- Stands inside a rubber hose collar, between the two eyes of its steel band, and takes the clamping force of the screw.
- Datum: the lower eye's inner face, with the sleeve's axis upright.
- The upper eye's inner face is at 26.48 mm when open; it must stop after closing by 1 mm.
- The M4 screw comes from above. Its upper 27 mm are waisted to 3 mm, its last 8 mm threaded. Undone from its post, it must stay with the collar and be free to rise 8 mm.
- The eyes' holes are 4.5 mm.
- The hose's crests pass 4.15 mm from the axis, with rubber to fit in between.
- Clamping force up to 1.5 kN.
- 2,000 a year, indoors.

The length follows from the stop: 26.48 - 1 = 25.48 mm.

Outside it is 6 mm, which leaves 1.15 mm to the hose's crests for rubber and overlaps the 4.5 mm eye holes by 0.75 mm all round. Most of the bore is 4.4 mm, so the screw's thread moves freely in it. The wall there has 13 mm² of section, and 1.5 kN gives 115 MPa, well within 304.

To keep the screw, the top 4 mm are tapped M4. The screw is turned through once; after that its thread lies below the tapped part and its 3 mm waist within it. It can slide up by about 21 mm, more than the 8 mm it needs to leave the post, but it cannot drop out.

It is a plain turned part: 304 bar, drilled from the sleeve's lower end, 3.3 mm right through and 4.4 mm to a depth of 21.48 mm, parted off, tapped from the top and tumbled.

The part in FreeCAD (millimetres):

```python
"""Collar sleeve."""

import FreeCAD as App
import Part
from FreeCAD import Vector

CUSHION_R = 14
BAND_T = 0.76
SLEEVE_D = 6
SLEEVE_BORE = 4.4
SLEEVE_THREAD_L = 4  # the sleeve's top is tapped M4: the collar screw is turned through it, and is then captive
COLLAR_TAKE_UP = 1  # the screw draws the band's eyes this far together, until they meet the sleeve
COLLAR_SLEEVE_L = 2 * (CUSHION_R - BAND_T) - COLLAR_TAKE_UP
SCREW_D = 4


def ring(outer, inner, height):
    return Part.makeCylinder(outer / 2, height).cut(Part.makeCylinder(inner / 2, height))


sleeve = ring(SLEEVE_D, SCREW_D, COLLAR_SLEEVE_L).cut(
    Part.makeCylinder(SLEEVE_BORE / 2, COLLAR_SLEEVE_L - SLEEVE_THREAD_L)
)

result = sleeve
Part.show(result)
```
